Under the battery of a small quadcopter lies an uneven circuit board, and this part has to bed the 7 g cell on it and keep it from sliding. With the board's centre as datum and the nose at -x, the cell covers x = -16.3 to 11.7 and y = ±9.8, and its underside is 2 mm above the board. A deck above presses it down and can hold against about 10 N. Connector tails reach in to y = ±9, a USB socket starts at x = 14.3, and the part must keep off the radio antenna ahead of x = -14.2. An inertial sensor and a barometer, within x = -0.5 to 5 and y = -2 to 7.5, must not be touched. Two solder joints at x = 12, y = 3.2 and 5.2, need covering. Yearly need: 3,000.

The gap is 2 mm and the board is full of chips, so the pad has to give way locally and still push back. Microcellular polyurethane foam does both, and its adhesive face fixes it to the board.

I make it 3 mm thick, squeezed to 2 mm. About 317 mm² lies under the cell; at an estimated 16 kPa that gives 5 N, half of what the deck can hold and some 70 times the cell's weight. The pressure over the tallest chips is to be tested.

The outline is 27.5 × 15 mm. It ends 0.55 mm short of the USB socket, stays 1.5 mm inside the connector tails and covers the two solder joints. A bay 6.5 mm wide, open at one side, keeps the foam off the inertial sensor and the barometer.

The piece is a flat outline of constant thickness, so a steel-rule die cuts it in one stroke. All corners have a 1 mm radius, which the bent rule can follow.

The model, in FreeCAD:

```python
"""Battery pad."""

import FreeCAD as App
import Part
from FreeCAD import Vector

PAD_L, PAD_W, PAD_T, PAD_R = 27.5, 15, 3, 1  # from the chip antenna to the USB socket, over the two solder joints
PAD_BAY = (-1, 5.5, -2.5)  # from x, to x, down to y: keeps the foam off the inertial sensor and the barometer


def pad_corners():
    x, y, (fore, aft, floor) = PAD_L / 2, PAD_W / 2, PAD_BAY
    return [(-x, -y), (x, -y), (x, y), (aft, y), (aft, floor), (fore, floor), (fore, y), (-x, y)]


points = [Vector(x, y, 0) for x, y in pad_corners()]
outline = Part.makePolygon(points + points[:1])
pad = Part.Face(outline).extrude(Vector(0, 0, PAD_T))
upright = [e for e in pad.Edges if e.BoundBox.ZLength > PAD_T / 2]
pad = pad.makeFillet(PAD_R, upright)

result = pad
Part.show(result)
```
